Branches are stripped by a ring of knives pushed along a stem. This piece is the cutting strip on each of the two swinging arms.

- It follows the stem on a radius of 115 mm, from the arm's tip through 85° to a heel strip of the same radius, 8 mm thick, which continues it to the hub.
- Behind it, the arm's rib has a curved edge of 123.1 mm radius. The rib is 25 mm thick, flush with the strip's rear edge.
- The two arms work one behind the other, with their rear edges 47 mm apart along the stem. The tips must pass without touching.
- The push comes along the stem, up to 25 kN, sometimes all on one tip.
- It should shave close to the bark without digging in, and stand grit and frozen knots.
- Two per head, 300 a year.

The space between rib and stem gives 8 mm of thickness. Wear plate of 450 HB keeps an edge in grit and can still be rolled and welded, so the strip is laser-cut flat, rolled to 115 mm inside and ground.

It is 40 mm wide. The rib backs the rear 25 mm, and 15 mm stand free in front for the edge. With the arms 47 mm apart, 7 mm remain between one strip's edge and the back of the other, so a bent tip has some room before they touch.

The edge is bevelled at 30° from the outside only. The inner face stays whole and lies on the stem, so the knife slides along the bark and does not dive into the wood. The bevel takes 13 mm of the width and ends 2 mm before the rib. A land of 0.5 mm is left at the edge, because a feather edge would chip on the first frozen knot.

The model, in CadQuery:

```python
"""Knife blade."""

import math
import cadquery as cq

JAW_R = 115
TIP_ANGLE = 260
KNIFE_T = 8
KNIFE_LAND = 0.5
KNIFE_BEVEL = 30
HEEL_FROM = 345
KNIFE_W = 40

sweep = HEEL_FROM - TIP_ANGLE
inner, outer = JAW_R, JAW_R + KNIFE_T
top = [
    (outer, KNIFE_W - (KNIFE_T - KNIFE_LAND) / math.tan(math.radians(KNIFE_BEVEL))),
    (inner + KNIFE_LAND, KNIFE_W),
]

result = (
    cq.Workplane("XZ")
    .polyline([(inner, 0), (outer, 0), *top, (inner, KNIFE_W)])
    .close()
    .revolve(sweep, (0, 0, 0), (0, 1, 0))
    .rotate((0, 0, 0), (0, 0, 1), -sweep / 2)
)
```
